On the palm side of a hand prosthesis each finger is held by one screw. This cover hides the four screws and fills the gaps between the finger roots, and it must come off quickly when a finger is changed.

Datum: wrist axis at the palm's rear face; x forward, y to the little finger, z out of the back. Finger roots are 15 mm cylinders, their axes 4 mm below these knuckle centres:
- (86.5, −27, 1.5), splay 0°, roll 4°
- (88, −8.5, 3.5), 1°, 0°
- (82.5, 10, 2.5), 3°, −2°
- (79.5, 29, 1.5), 9°, −3°

Each root starts 29.5 mm behind its centre, with its screw at 25.5 mm. Covers above end 1.5 mm below the centres. Ahead of the roots the fingers, 16 mm wide, turn about these centres on lugs of 4 mm radius, and bend toward the palm to 100°. The palm shell's front edge lies just behind, and may overlap this piece. The palm offers a tongue 5 mm wide, its underside at z = −8.5, with a pilot hole at (61.5, −17.4) for a 2 mm tapping screw. Gripped objects press on it. 400 a year.

A technician should need one screwdriver and one screw. So between the ring and little fingers the rear edge slides 2.6 mm under the palm shell, which holds it there, and a single 2 mm tapping screw ties it to the tongue. Four splayed roots and a low volume make sintered PA12 the cheap way.

Four half cups lie round the finger roots from 29.35 to 22 mm behind the knuckles, and so cover the screw heads. They are 17.8 mm across outside and 15.6 mm inside, a 1.1 mm wall with 0.3 mm to the root. Sintering holds only about ±0.3 mm, so with half that gap a cup could bind on its root. The top edges lie 1.8 mm below the knuckle centres, which gives 0.3 mm to the covers above too; with 0.15 mm they could meet them before the floor meets the tongue.

Three ribs fill the gaps between the roots, 6.8, 5.2 and 4 mm wide. The two wider ones have a shallow hollow in their palm side. The ribs join the cups into one piece and back them against a gripped object.

The screw head sits in a recess 4.2 × 5.6 mm and 1.7 mm deep, so the head catches on nothing. The floor under it is 1 mm thick and lies against the tongue. The rim round the recess stands 1.7 mm proud of the rib, and its outer edges are rounded to 0.5 mm, because square ones could catch on cloth or a glove. So are the cups' front edges, which stand 1.4 mm proud of the roots.

CAD program (build123d, mm):

```python
"""Palm fairing."""

from functools import cache
from build123d import *

KNUCKLES = {  # centre of the knuckle, splay, roll
    "index": ((86.5, -27, 1.5), 0, 4),
    "middle": ((88, -8.5, 3.5), 1, 0),
    "ring": ((82.5, 10, 2.5), 3, -2),
    "little": ((79.5, 29, 1.5), 9, -3),
}
DIGIT_W = 16
LUG_R = 4
BLOCK_D = 15
BLOCK_Z = -4
BLOCK_REAR = -29.5
SEAM = 0.15
ROOT_GAP = 0.3  # to the finger roots and the covers above: sintering holds about 0.3 either way
EDGE_R = 0.5  # on the recess's rim and the cups' front edges, so that they don't catch
LITTLE_EDGE = [(76, 27), (71.5, 22), (67, 16.5), (62.5, 11.2), (58.5, 8.5), (52.6, 7.7), (52.3, -4), (48.5, -7), (48.5, -16)]  # x, z
THUMB_EDGE = [(82, 27), (79, 21), (74, 14), (69.5, 10.5), (64.5, 9.7), (65.5, 0.5), (59, -4), (59, -16)]  # x, z
PALM_EDGE = [(55, -6), (55.5, 1), (52, 3), (52.5, 12), (55.5, 14), (56, 21), (48.5, 22), (48.5, 31)]  # x, y
EDGES_Y = (-28, 30)
HOOD_LOW = -1.5
CUP_R, CUP_FRONT, RIB_END, RIB_LOW, RIB_TOP = 8.9, -22, -4, -12, -2.5
RIBS = [(6.8, 3.6), (5.2, 2.4), (4, 0)]  # width of each rib between the finger roots (BLOCK), and of its hollow
FAIRING_SCREW, FAIRING_RECESS, FAIRING_LAP = (61.5, -17.4, -9.5), (4.2, 5.6, 1.7), 2.6  # its rear edge slides so far under the shell's
ADD = Mode.ADD
CUT = Mode.SUBTRACT
FAR = 150


def outline(plane, points, radius=0):
    """A closed sketch through points, its corners rounded."""
    if sum(a[0] * b[1] - b[0] * a[1] for a, b in zip(points, [*points[1:], points[0]])) < 0:
        points = points[::-1]
    with BuildSketch(plane) as sketch:
        Polygon(*points, align=None)
        if radius:
            fillet(sketch.vertices(), radius)
    return sketch.sketch


def across(sketch, width=2 * FAR, mode=ADD, taper=0):
    """Extrudes a sketch to both sides of its plane."""
    return extrude(sketch, width / 2, both=True, taper=taper, mode=mode)


def rod(d, start, end, mode=ADD, end_d=None):
    """A cylinder, or a cone, from one point to another."""
    way = Vector(end) - Vector(start)
    plane = Plane(start, z_dir=way)
    add(Solid.make_cylinder(d / 2, way.length, plane) if end_d is None else Solid.make_cone(d / 2, end_d / 2, way.length, plane), mode=mode)


def slab(x, y, z, mode=ADD, at=Location()):
    """A box between limits; a single number is a width about zero."""
    (x0, x1), (y0, y1), (z0, z1) = (sorted(v) if isinstance(v, tuple) else (-v / 2, v / 2) for v in (x, y, z))
    add(at * Solid.make_box(x1 - x0, y1 - y0, z1 - z0, Plane((x0, y0, z0))), mode=mode)


def spot(place, *point):
    return tuple((place * Pos(*point)).position)


SEATS = {name: Pos(*centre) * Rot(0, 0, splay) * Rot(roll, 0, 0) for name, (centre, splay, roll) in KNUCKLES.items()}


def block_floor(x0, x1, width, z):
    return outline(Plane.XY.offset(z), [(x0, -width / 2), (x1, -width / 2), (x1, width / 2), (x0, width / 2)], 1)


@cache
def make_palm_fairing():
    """Half cups over the finger screws, and ribs between the finger roots; it goes on from the palm side."""
    seats = list(SEATS.values())
    x, y, z = FAIRING_SCREW
    length, width, depth = FAIRING_RECESS
    thumb, little = THUMB_EDGE[-2][0], LITTLE_EDGE[-2][0]
    shell = outline(Plane.XY, [(0, -FAR), (thumb, -FAR), (thumb, EDGES_Y[0]), (PALM_EDGE[0][0], EDGES_Y[0]), *PALM_EDGE[:-1], (little, EDGES_Y[1]), (little, FAR), (0, FAR)])
    with BuildPart() as cup:
        rod(2 * CUP_R, (BLOCK_REAR + SEAM, 0, BLOCK_Z), (CUP_FRONT, 0, BLOCK_Z))
        fillet(cup.edges().sort_by(Axis.X)[-1], EDGE_R)
    with BuildPart() as rim:
        extrude(Pos(x, y) * block_floor(-length / 2 - 1, length / 2 + 1, width + 2.4, z - depth), depth + 3)
        fillet(rim.faces().sort_by(Axis.Z)[0].edges(), EDGE_R)
    with BuildPart() as part:
        for seat in seats:
            add(seat * cup.part)
        for a, b, (rib, hollow) in zip(seats, seats[1:], RIBS):
            place = Pos((a.position + b.position) / 2) * Rot(0, 0, (a.orientation.Z + b.orientation.Z) / 2)
            rear = BLOCK_REAR + abs(a.position.X - b.position.X) / 2 + 1
            across(place * outline(Plane.XZ, [(rear, RIB_LOW), (RIB_END, RIB_LOW), (RIB_END, RIB_TOP), (rear, RIB_TOP)], 1), rib)
            if hollow:
                slab((CUP_FRONT + 1, RIB_END - 1.6), hollow, (-FAR, RIB_LOW + 2), CUT, place)
        add(rim.part)
        slab(length, width, (-FAR, z), CUT, Pos(x, y))
        slab((-FAR, 2.8), 5.6, (z + 1, FAR), CUT, Pos(x, y))  # room for the palm's tongue
        rod(2.2, (x, y, -FAR), (x, y, FAR), CUT)
        across(Pos(-FAIRING_LAP, 0) * shell, mode=CUT)
        for seat in seats:
            rod(BLOCK_D + 2 * ROOT_GAP, spot(seat, BLOCK_REAR - 10, 0, BLOCK_Z), spot(seat, 10, 0, BLOCK_Z), CUT)
            slab(FAR, BLOCK_D + 2 * ROOT_GAP + 0.04, (BLOCK_Z, FAR), CUT, seat)  # a hair wider than the bore, so that their faces don't touch
            slab(FAR, 2 * CUP_R + 0.6, (HOOD_LOW - ROOT_GAP, FAR), CUT, seat)
            slab((-LUG_R - FAIRING_LAP - 1, FAR), DIGIT_W + 0.6, (-LUG_R - 2, FAR), CUT, seat)
    return part.part


result = make_palm_fairing()
```
